- Stands a thin antenna mast on a drone's deck. The antenna contains a compass, so the mast must never turn.
- Datum: deck surface on the mast's axis.
- Mast: 4 mm rod with a flat 0.5 mm deep and 4 mm long, centred 17.5 mm above the deck and facing sideways. The rod's lower end is 13 mm above the deck.
- Deck: 1.2 mm sheet, backed by a washer of 26 mm. Two M3 screws, 9.5 mm before and behind the axis, go in from above. The deck ends 14 mm ahead of the axis.
- Load: 30 g at 149 mm above the deck, shaken at up to 9 g in a hard landing: 2.7 N sideways.
- A power socket is tied to the mast 38 mm above the deck. Both halves are held by hand when it is plugged or parted.
- The mast comes out for repair with a hand key.
- Salt air, 50 a year.

Two things could let the compass turn: the rod in its socket and the foot on the deck. An M3 set screw on the rod's flat locks the first, and two flange screws instead of one central screw lock the second.

The foot is turned from 6061-T6, then drilled and tapped. Its flange is 26 mm across and 2 mm thick, which stays on the deck at the front. The landing load makes 2.7 N × 149 mm = 0.40 N m, or about 31 N at the flange's edge, and the washer below spreads it into the thin sheet.

The stem is 10 mm across, which leaves 3 mm of wall for the set screw's thread and just clears the flange screws' heads. It is 22 mm high. A 4.1 mm socket, 9 mm deep, puts the rod's end at 13 mm, with the set screw halfway down.

The part in build123d (millimetres):

```python
"""Mast foot."""

from build123d import *

M3 = 3
M3_CLEAR = 3.4
MOUTH = 0.3  # lead-in of the mast's socket
MAST_FOOT_D, MAST_FOOT_H, MAST_FLANGE_D, MAST_FLANGE_T, MAST_SOCKET = 10, 22, 26, 2, 9
MAST_SET_SCREW, MAST_SOCKET_D = 4.5, 4.1
MAST_SCREW_SPAN = 19
UP = (Align.CENTER, Align.CENTER, Align.MIN)
SIGNS = (-1, 1)


def turned(profile):
    """A half section of (radius, height) corners, for a revolve about z."""
    with BuildSketch(Plane.XZ) as section:
        with BuildLine():
            Polyline(profile, close=True)
        make_face()
    return section.sketch


MAST_SCREWS = [(0, s * MAST_SCREW_SPAN / 2) for s in SIGNS]


def mast_fitting_profile(height):
    """A flange on z = 0 and a stem that takes the mast."""
    return [(0, 0), (MAST_FLANGE_D / 2, 0), (MAST_FLANGE_D / 2, MAST_FLANGE_T - 0.5), (MAST_FLANGE_D / 2 - 0.5, MAST_FLANGE_T), (MAST_FOOT_D / 2 + 1.5, MAST_FLANGE_T),
            (MAST_FOOT_D / 2, MAST_FLANGE_T + 1.5), (MAST_FOOT_D / 2, height - 1), (MAST_FOOT_D / 2 - 1, height), (0, height)]


height = MAST_FOOT_H

with BuildPart() as fitting:
    revolve(turned(mast_fitting_profile(height)), Axis.Z)
    with Locations((0, 0, height)):
        CounterSinkHole(MAST_SOCKET_D / 2, MAST_SOCKET_D / 2 + MOUTH, MAST_SOCKET, 90)
    with Locations(*MAST_SCREWS):
        Cylinder(M3_CLEAR / 2, MAST_FLANGE_T, align=UP, mode=Mode.SUBTRACT)
    with Locations(Plane((0, 0, height - MAST_SET_SCREW), z_dir=(1, 0, 0))):
        Cylinder(M3 / 2, MAST_FOOT_D, align=UP, mode=Mode.SUBTRACT)

result = fitting.part
```
